A sweeping roller runs inside a closed tunnel, and its motor sits outside in the open air. This piece connects them through the tunnel's wall.

Distances are from the end face of the roller's core, outward:
- Core: plastic, bore 140.4, outside 160 mm. Two opposite slots, 10.4 mm wide, are open at the end, and their round ends are centred 9 mm in.
- Motor: boss 88 mm across and 18 mm high, with its face at 13 mm. Four M8 threads, 18 mm deep, on a 68 mm circle.
- Tunnel wall: from 5 to 11 mm, with an opening 112 mm wide along which the turning hub rises and falls.
- Torque up to 40 N·m; about 300 N radially.
- The worn roller must slide off endwise without touching the motor.
- Wet grit. 300 a year.

To change the roller without tools at the motor's end, the joint has to plug in. The hub ends in a plug 140 mm across and 18 mm long, with a 2 mm chamfer to lead the core on.

Two opposite radial holes in the plug, 9 mm in from the core's end, take drive pins of 10 × 30 mm. They are pressed in 20 mm, not to the bottom of the holes at 25 mm, so that 10 mm stands out into the core's slots. At a radius of 75 mm, 40 N·m puts 267 N on each. Over 10 × 9.8 mm of plastic that is 2.7 MPa.

Through the wall the hub narrows to 100 mm, which leaves 6 mm on each side of the opening. A recess of 88.1 mm, 8 mm deep, centres it on the motor's boss. Four M8 screws go in from the plug's face through 31 mm of metal.

Its plug, neck and recess are round and share one axis, so it is turned, from 6061-T6. It is anodised against the wet, with the fits masked.

The part in build123d (millimetres):

```python
"""Roller hub. Reaches in through the tunnel's wall from the motor, which runs outside in the open air.

z = 0 is the hub's end at the motor, 21 mm outward from the core's end face, and z runs inward, toward the roller.
"""

import math
from build123d import *

SIDES = (1, -1)  # left, right
BASE = (Align.CENTER, Align.CENTER, Align.MIN)
UP = (0, 0, 1)
DOWN = (0, 0, -1)
AFT = (0, 1, 0)
LEFT = (1, 0, 0)
FIT = 0.01
CLEAR = {3: 3.4, 4: 4.5, 5: 5.5, 6: 6.6, 8: 9, 10: 11, 12: 13.5}
MOTOR_D, HUB_D = 140, 100
BOSS_D = 88
BOSS_PCD = 68
PLUG_L, DRIVE_PIN, HUB_NECK, HUB_SEAT = 18, (10, 30), 21, 8  # a hub plugs into each end of the core, and its two pins into slots


def circle_of(diameter, count, start=0):
    return [(diameter / 2 * math.cos(math.radians(start + 360 * k / count)), diameter / 2 * math.sin(math.radians(start + 360 * k / count))) for k in range(count)]


def at(point=(0, 0, 0), z=UP, x=None):
    """A place with its z along a direction."""
    return Plane(point, x_dir=x or (AFT if abs(Vector(z).normalized().X) > 0.9 else Vector(LEFT).project_to_plane(Plane((0, 0, 0), z_dir=z))), z_dir=z).location


def drill(diameter, depth, points, way=DOWN):
    """Holes in the piece being built, from points on its face."""
    with Locations(*[at(p, way) for p in points]):
        Cylinder(diameter / 2, depth, align=BASE, mode=Mode.SUBTRACT)


def turn(profile, mode=Mode.ADD):
    """Revolves (diameter, z) points about z in the piece being built; a third number chamfers that corner."""
    flat, points = [Vector(p[0] / 2, 0, p[1]) for p in profile], []
    for k, p in enumerate(profile):
        points += [flat[k] + (flat[(k + j) % len(flat)] - flat[k]).normalized() * p[2] for j in (-1, 1)] if len(p) > 2 else [flat[k]]
    revolve(Face(Wire.make_polygon(points)), Axis.Z, mode=mode)


def pin_seats(z):
    """Holes for a hub's two drive pins, in the piece being built."""
    for s in SIDES:
        drill(DRIVE_PIN[0] - 2 * FIT, DRIVE_PIN[1] - 5, [(s * MOTOR_D / 2, 0, z)], (-s, 0, 0))


end = HUB_NECK + PLUG_L
with BuildPart() as hub:
    turn([(BOSS_D + 0.1, 0, 0.5), (HUB_D, 0, 0.5), (HUB_D, HUB_NECK), (MOTOR_D, HUB_NECK, 0.5), (MOTOR_D, end, 2), (0, end), (0, HUB_SEAT), (BOSS_D + 0.1, HUB_SEAT)])
    drill(CLEAR[8], end, [(x, y, end) for x, y in circle_of(BOSS_PCD, 4, 45)])
    pin_seats(HUB_NECK + PLUG_L / 2)

result = hub.part
```
